- Inner half of a mower's drive wheel: holds the tyre and bolts to the hub. 8,000 a year.
- Datum: the tyre's middle plane, plus is outboard.
- Hub: face at +6, 38 mm across, with an 18 mm pilot and three M4 threads on a 27 mm circle.
- A fixed bearing support, 37 mm across, reaches from inboard to 0. Its flange screws end at -34.7.
- Rubber tyre: 173 mm bore between -18 and +18, with nine grooves 4.2 mm wide; its sides seat on 180 mm.
- Outer disc: rests on the rim at +18. Six bosses on a 124 mm circle reach in to -18 and take 3.5 mm screws from inboard.
- Loads: 5 N m peak, 35 N weight, 30 N sideways at the tread.
- Wet grass and stones.

The bearing support reaches the tyre's middle, so the rim must wrap round it. A tube of 40 to 41 mm bore does that with at least 1.5 mm of air, and ends in a 3.5 mm web on the hub's face. The three screws share 5 N m at 13.5 mm radius, 123 N each, or about 9 MPa on the web.

ABS is tough enough here, since disc and tyre cover the outside. It is moulded, with one core forming drum and ribs.

The drum is 177 mm across at its inboard end, so the tyre stretches 2% and grips. Nine keys, 4 mm wide, stop it creeping; each carries only about 6 N. A 180 mm flange backs the tyre's inboard side.

Six ribs, 2.2 mm thick, tie tube to drum, and the disc's screw holes lie midway between them. A low ring stands on the inboard face.

CAD program (build123d, mm):

```python
"""Wheel rim."""

import math
from build123d import *

CUT = Mode.SUBTRACT
RIB = 1.8
DRAFT = 1
DISC_R = 90
DISC_Z = 21
DRUM_R, DRUM_Z, DRUM_KEYS, WHEEL_SCREW_R = 88.5, 18, 9, 62
HUB_FACE = 6
WEB_T = 3.5
HUB_BOLT_R = 13.5
HUB_PILOT_D = 18


def slope(degrees):
    return math.tan(math.radians(degrees))


def polar(r, degrees, centre=(0, 0)):
    return centre[0] + r * math.cos(math.radians(degrees)), centre[1] + r * math.sin(math.radians(degrees))


def outline(points, plane=Plane.XY):
    """A face through points (u, v) or (u, v, corner radius)."""
    with BuildSketch() as sketch:
        with BuildLine():
            Polyline(*[p[:2] for p in points], close=True)
        make_face()
        for u, v, r in (p for p in points if len(p) > 2 and p[2]):
            fillet(sketch.vertices().sort_by_distance((u, v, 0))[0], r)
    face = sketch.face()
    return plane * (face if face.normal_at().Z > 0 else -face)


def prism(face, z0, z1, draft=DRAFT):
    """The face, set at height z0 and drawn to z1; it narrows on its way by the draft."""
    face = Pos(0, 0, z0) * face
    if (face.normal_at().Z > 0) != (z1 > z0):
        face = -face
    if not draft:
        return Solid.extrude(face, (0, 0, z1 - z0))
    body = Solid.extrude(face, (0, 0, z1 - z0))
    walls = [f for f in body.faces() if abs(f.normal_at().Z) < 0.01]
    return body.draft(walls, Plane((0, 0, z0), z_dir=(0, 0, z1 - z0)), draft)


def peg(x, y, z0, z1, d, draft=0.5):
    """A round boss or pin, d across at z0, that narrows toward z1."""
    plane, tip = Plane((x, y, z0), z_dir=(0, 0, z1 - z0)), d / 2 - abs(z1 - z0) * slope(draft)
    return Solid.make_cone(d / 2, tip, abs(z1 - z0), plane) if draft else Solid.make_cylinder(d / 2, abs(z1 - z0), plane)


def rib(a, b, z0, z1, t=RIB):
    """A drafted rib from a to b in plan, t thick at its root z0."""
    with BuildSketch() as sketch:
        with Locations(((a[0] + b[0]) / 2, (a[1] + b[1]) / 2)):
            Rectangle(math.dist(a, b), t, rotation=math.degrees(math.atan2(b[1] - a[1], b[0] - a[0])))
    return prism(sketch.face(), z0, z1, 0.5)


def turned(points, arc=360):
    """A section (r, z), revolved about z."""
    return Solid.revolve(outline(points, Plane.XZ), arc, Axis.Z)


def wheel_screws():
    return [polar(WHEEL_SCREW_R, 30 + 60 * k) for k in range(6)]


web, back = HUB_FACE + WEB_T, -DISC_Z
with BuildPart() as rim:
    add(turned([(HUB_PILOT_D / 2 + 0.1, HUB_FACE), (20, HUB_FACE), (20.5, back), (27, back), (27.2, back - 5), (29.8, back - 5), (30, back), (DISC_R, back), (DISC_R, -DRUM_Z), (DRUM_R, -DRUM_Z),
                (DRUM_R - 0.35, DRUM_Z), (DRUM_R - 2.5, DRUM_Z), (DRUM_R - 2.9, -DRUM_Z), (23.6, -DRUM_Z), (23.1, web), (HUB_PILOT_D / 2 + 0.1, web)]))
    add([rib(polar(22, 60 * k), polar(DRUM_R - 1.5, 60 * k), -DRUM_Z, 8, 2.2) for k in range(6)])
    add([rib(polar(DRUM_R - 1.5, a), polar(DRUM_R + 1.45, a), -DRUM_Z, DRUM_Z - 1, 4) for a in range(0, 360, 360 // DRUM_KEYS)])  # keys for the tyre
    add([peg(x, y, back, -DRUM_Z, 3.8, 0) for x, y in wheel_screws()], mode=CUT)
    with Locations((0, 0, web)), PolarLocations(HUB_BOLT_R, 3):
        Hole(2.2, depth=WEB_T)

result = rim.part
```
